- The turning floor of a desktop robot arm: it joins the arm's shoulder bracket to the main bearing and to the drive.
- Datum: turning axis, on the underside; x points forward.
- Bearing's inner ring, below: 89 mm bore, 112 mm outside, six M3 threads on a 100 mm circle from 0°.
- Drive, below: six M3 threads on a 62 mm circle from 30°.
- Shoulder bracket, on top: flat foot 29 mm in x by 44 mm in y, M3 holes at (±9, ±15).
- A fixed deck surrounds it, with a bore of 114.5 mm and its top 5 mm above the ring.
- Three flat leads with 10 × 4 mm plugs come up inside the bearing's bore, outside radius 37 mm, near 220°.
- A key must reach the drive servo's screw on the axis.
- Moment from the blocked arm: 6 N m about y. Drive torque: 2.5 N m.
- Yearly need: 250.

The disc bridges from a small bracket to a wide ring, so bending decides. Half of the 6 N m leaves each side of the foot. On a 44 mm wide, 5 mm thick strip that is 3,000 / 183 mm³ = 16 MPa, which ABS carries. It is also light, and a router cuts it from sheet without tooling. A laser must not: under it ABS melts at the edges and gives off hydrogen cyanide.

At 5 mm thick the top lies level with the deck. The diameter is 111 mm, which covers the inner ring to within 0.5 mm of its edge and leaves 1.75 mm to the deck.

The lead slot is 13 × 8 mm and lies tangentially at 40.5 mm radius. A 10 × 4 mm plug passes through it, and its outer edge just meets the bearing's bore, so the ring covers none of the slot. A lead that leans outward can still touch the ring, which turns with the disc.

All sixteen screw holes are 3.4 mm. An 8 mm hole in the centre lets a key through to the servo's screw.

The model, in OpenSCAD:

```openscad
// Turntable.

$fn = 96;

PLATE = 5;
CLEAR_3 = 3.4;
INNER_R = 50;
DRIVE_R = 31;
TURNTABLE_D = 111;
LEAD_SLOT = [13, 8];
LEAD_SLOT_R = 40.5;
LEAD_SLOT_AT = 220;
WEB_HOLE_D = 8;
FORK_BOLTS = [9, 15];

module ring(radius, count, start = 0)
    for (k = [0 : count - 1])
        rotate(start + k * 360 / count)
            translate([radius, 0])
                children();

module four(x, y)
    for (sx = [-1, 1], sy = [-1, 1])
        translate([sx * x, sy * y])
            children();

module slot(length, width)
    hull()
        for (s = [-1, 1])
            translate([s * (length - width) / 2, 0])
                circle(d = width);

module screw_hole()
    circle(d = CLEAR_3);

linear_extrude(PLATE)
    difference() {
        circle(d = TURNTABLE_D, $fn = 360);
        ring(LEAD_SLOT_R, 1, LEAD_SLOT_AT)
            rotate(90)
                slot(LEAD_SLOT[0], LEAD_SLOT[1]);
        circle(d = WEB_HOLE_D);
        ring(INNER_R, 6) screw_hole();
        ring(DRIVE_R, 6, 30) screw_hole();
        four(FORK_BOLTS[0], FORK_BOLTS[1]) screw_hole();
    }
```
